This piece carries the port bait tray of a small boat and turns it 85° aft to empty it. Take the hinge line at the tray's middle as datum. The tray's floor is 60 mm wide, 17 below the line, and runs from 26 aft to 200 forward; its sides flare 9°. Two 3.4 mm holes on the floor's middle line, 36 and 66 forward, take M3 screws from above. Inboard, a steel axle ends in a 12 mm hexagon, from 42.5 to 34.5 off the middle, with a corner 0.6° below forward. Its bush, 14 mm across, stands out of the trough's wall to 42.7. Outboard, a fixed 5 mm pin reaches in from 38.8 to 33.3. The trough's walls stand 45.9 inboard and 39.9 outboard at the hinge, and its floor 34 below. The tray holds 1.5 kg, centred 99 forward; a stalled drive twists the axle with 6.2 N m. Wet use, 30 a year. The pin is in place first; the axle slides in afterwards from the tray's side, before the tray is fitted.

A hexagon socket, a fork and a saddle with flared sides in one piece would take several milling set-ups. Sintered nylon makes them at once, and paint seals it.

The saddle floor is 6 thick and runs from 14 aft to 76 forward; the tray itself carries the bait ahead of that. The saddle's rear corner swings 7 mm clear of the trough's floor. Two 4 mm holes, 36 and 66 forward, take melted-in thread inserts for the tray's screws.

The inboard cheek is about 9 thick, with a 10 mm radius round the socket. The socket is 12.3 across flats and grips 7.5 mm of the axle, which slides in through it. The outboard cheek is 4.8 thick and has a 5.3 mm slot open downward, so the cradle drops over the fixed pin. With the tray down, the bait's weight keeps it there; tipped, the slot's side carries the weight, and the axle must keep the cradle from sliding off. Both cheeks follow the tray's 9° flare and steady its sides.

The part in CadQuery (millimetres):

```python
"""Port cradle."""

import math
import cadquery as cq


def sin(a):
    return math.sin(math.radians(a))


def cos(a):
    return math.cos(math.radians(a))


def tan(a):
    return math.tan(math.radians(a))


glue_gap = 0.15
trough_x0 = 36
hopper_x = 78
hopper_droop = 1.4
tray_floor_w = 60
tray_h = 55
tray_draft = 9
tray_z = -17
tray_screw_ys, cradle_y0, cradle_y1, cradle_t, cradle_cheek, cradle_hub_r, cradle_fork_r = (36, 66), -14, 76, 6, 5, 10, 7
axle_af = 12
lever_angle = -122
stud_journal_d = 5
rim_z = tray_z + tray_h
side = -1

low, inboard = tray_z - cradle_t, trough_x0 - hopper_x
flank = lambda z, more: tray_floor_w / 2 + (z - tray_z) * tan(tray_draft) + more

cradle = cq.Workplane("XY")
for x0, x1, r in ((inboard, 0, cradle_hub_r), (0, hopper_x, cradle_fork_r)):
    plane = cq.Workplane("YZ", origin=(x0, 0, 0))
    web = plane.polyline([
        (cradle_y0, low),
        (cradle_y1, low),
        (cradle_y1, tray_z + 2),
        (r * sin(25), r * cos(25)),
        (-r * cos(15), r * sin(15)),
        (cradle_y0, tray_z),
    ]).close().extrude(x1 - x0)
    boss = plane.circle(r).extrude(x1 - x0)
    cradle = cradle.add(web.union(boss))
cradle = cradle.combine()

trough = (
    cq.Workplane("XZ")
    .polyline([
        (-flank(tray_z, glue_gap), tray_z),
        (flank(tray_z, glue_gap), tray_z),
        (flank(rim_z, glue_gap), rim_z),
        (-flank(rim_z, glue_gap), rim_z),
    ])
    .close()
    .extrude(2 * cradle_y1, both=True)
)
outside = (
    cq.Workplane("XZ")
    .polyline([
        (flank(low - 1, cradle_cheek), low - 1),
        (2 * hopper_x, low - 1),
        (2 * hopper_x, rim_z),
        (flank(rim_z, cradle_cheek), rim_z),
    ])
    .close()
    .extrude(2 * cradle_y1, both=True)
)
axle = (
    cq.Workplane("YZ", origin=(inboard, 0, 0))
    .polygon(6, (axle_af + 0.3) / cos(30))
    .extrude(-inboard)
    .rotate((0, 0, 0), (1, 0, 0), lever_angle + hopper_droop)
)
fork = (
    cq.Workplane("YZ", origin=(tray_floor_w / 2 - 4, 0, 0))
    .center(0, low)
    .slot2D(-2 * low + stud_journal_d + 0.3, stud_journal_d + 0.3, 90)
    .extrude(hopper_x)
)
screws = (
    cq.Workplane("XY", origin=(0, 0, low))
    .pushPoints([(0, y) for y in tray_screw_ys])
    .circle(2)
    .extrude(cradle_t)
)
cradle = cradle.cut(trough).cut(outside).cut(axle).cut(fork).cut(screws)
if side < 0:
    cradle = cradle.mirror("YZ")

result = cradle
```
